Four of these hold up two granite beams on which the arms of a placement machine run. Each stands on a 25 mm steel deck. On top it carries a steel cap plate, 170 mm square, whose underside lies 227 mm above the deck.

An arm's drive pushes the beam lengthwise when it accelerates. At worst one pier sees 1 kN sideways, acting 410 mm above the deck, together with 1 kN of weight. Placement is to within 0.05 mm, so movement here should be lost in the noise. The machine stands indoors. Volume: 480 a year.

Stiffness decides this part, not strength. A square hollow section, 160 × 160 × 10 mm in S235, has I = (160⁴ − 140⁴)/12 = 22.6 million mm⁴ with sharp corners, and 21.0 million with its corners rounded to 20 mm outside and 10 mm inside. Even taken as a cantilever up to the load, 410 mm high, it gives by only FL³/3EI = 5 µm under 1 kN. At its foot the bending stress is 1,000 × 410/263,000, about 1.6 MPa.

It is sawn square to 227 mm and welded to deck and cap. The 160 mm side leaves a 5 mm ledge under the 170 mm cap all round, where the fillet weld lies. A solid block would weigh 4.5 times as much for 2.6 times the stiffness, which nothing here needs. The piece needs no machining of its own: the cap above it can be faced after welding.

The part in build123d (millimetres):

```python
"""Pier."""

from build123d import *

UP = (0, 0, 1)
RIGHT = (1, 0, 0)
BACK = (0, 1, 0)


def span(middle, size):
    return middle - size / 2, middle + size / 2


DECK_Z = 680
STONE_Z = (925, 1050)
PIER = 160
PIER_WALL = 10
PIER_CAP = (170, 18)


def across(way, at=0):
    """The sketch plane square to "x" (y, z), "y" (x, z) or "z" (x, y), with the way in which it is extruded."""
    return {"x": (Plane.YZ.offset(at), RIGHT), "y": (Plane.XZ.offset(-at), BACK), "z": (Plane.XY.offset(at), UP)}[way]


def outline(corners):
    """A sketch through corners (u, v) or (u, v, radius)."""
    with BuildSketch(mode=Mode.PRIVATE) as sketch:
        with BuildLine():
            Polyline(*[c[:2] for c in corners], close=True)
        make_face()
        for u, v, radius in [c for c in corners if len(c) > 2 and c[2]]:
            fillet(sketch.vertices().sort_by_distance((u, v, 0))[0], radius)
    return sketch.sketch


def rounded(us, vs, radius=0):
    return [(us[0], vs[0], radius), (us[1], vs[0], radius), (us[1], vs[1], radius), (us[0], vs[1], radius)]


def prism(axis, limits, corners, mode=Mode.ADD):
    """Extrudes an outline along "x", "y" or "z" between two limits."""
    plane, way = across(axis, min(limits))
    extrude(plane * outline(corners), amount=abs(limits[1] - limits[0]), dir=way, mode=mode)


def tube(axis, limits, us, vs, wall):
    """Hollow section to EN 10219, corners of twice the wall."""
    prism(axis, limits, rounded(us, vs, 2 * wall))
    prism(axis, limits, rounded((us[0] + wall, us[1] - wall), (vs[0] + wall, vs[1] - wall), wall), Mode.SUBTRACT)


height = STONE_Z[0] - PIER_CAP[1] - DECK_Z
with BuildPart() as pier:
    tube("z", (0, height), span(0, PIER), span(0, PIER), PIER_WALL)

result = pier.part
```
